Where a motor's coils leave the core, coils of different phases lie against each other and need a barrier for 600 V. Take heights from the core's end face and radii from the shaft. The outer coil head has its inner face at radius 75.6 mm, between heights of 5.5 and 25.5 mm, and such heads follow each other every 60 degrees. Inner coils fill the space up to radius 75.3 mm. Two of their legs rise from the core 5 degrees either side of the head's middle. The outer head's own wires cross inward below a height of 15.5 mm, the nearest 11.5 degrees from the middle. Resin fixes everything later; 96,000 pieces go into a year's motors.

The gap between the two coils is only about 0.3 mm, so the barrier is one layer of polyester laminate, 0.25 mm thick, curved to lie against the outer head at radius 75.57 mm.

Its shape is a T. The bar covers heights of 15.5 to 25.5 mm, above the crossing wires, and spans 59 degrees; it almost meets the next leaf, with 1.3 mm between them. The stem goes down to 5 mm behind the two rising legs. At 20 degrees wide it covers both and still passes between the crossing wires with about 2 mm to spare on each side. A steel-rule die cuts the T flat, and a hot mandrel gives it the curve.

The model, in CadQuery:

```python
"""Phase leaf. Lines the head of a coil pair. Its stem reaches down behind the legs of the two single coils that rise there."""

import cadquery as cq

LINER_T, LINER_OVERHANG = 0.25, 5
BEND_TOP = 15.5
HEAD_H = 25.5
HEAD_INNER_R = 75.6
LEAF_TOP = HEAD_H
LEAF_ARC = 59
LEAF_STEM_ARC = 20
GLUE = 0.03

LEAF_OUTER_R = HEAD_INNER_R - GLUE
LEAF_INNER_R = LEAF_OUTER_R - LINER_T


def band(inner_r, outer_r, z0, z1, arc):
    """Sector of a plain ring, centred on +x."""
    return (
        cq.Workplane("XZ")
        .moveTo(inner_r, z0)
        .rect(outer_r - inner_r, z1 - z0, centered=False)
        .revolve(arc, (0, 0, 0), (0, 1, 0))
        .rotate((0, 0, 0), (0, 0, 1), -arc / 2)
    )


leaf = band(LEAF_INNER_R, LEAF_OUTER_R, BEND_TOP, LEAF_TOP, LEAF_ARC).union(
    band(LEAF_INNER_R, LEAF_OUTER_R, LINER_OVERHANG, LEAF_TOP, LEAF_STEM_ARC)
)

result = leaf
```
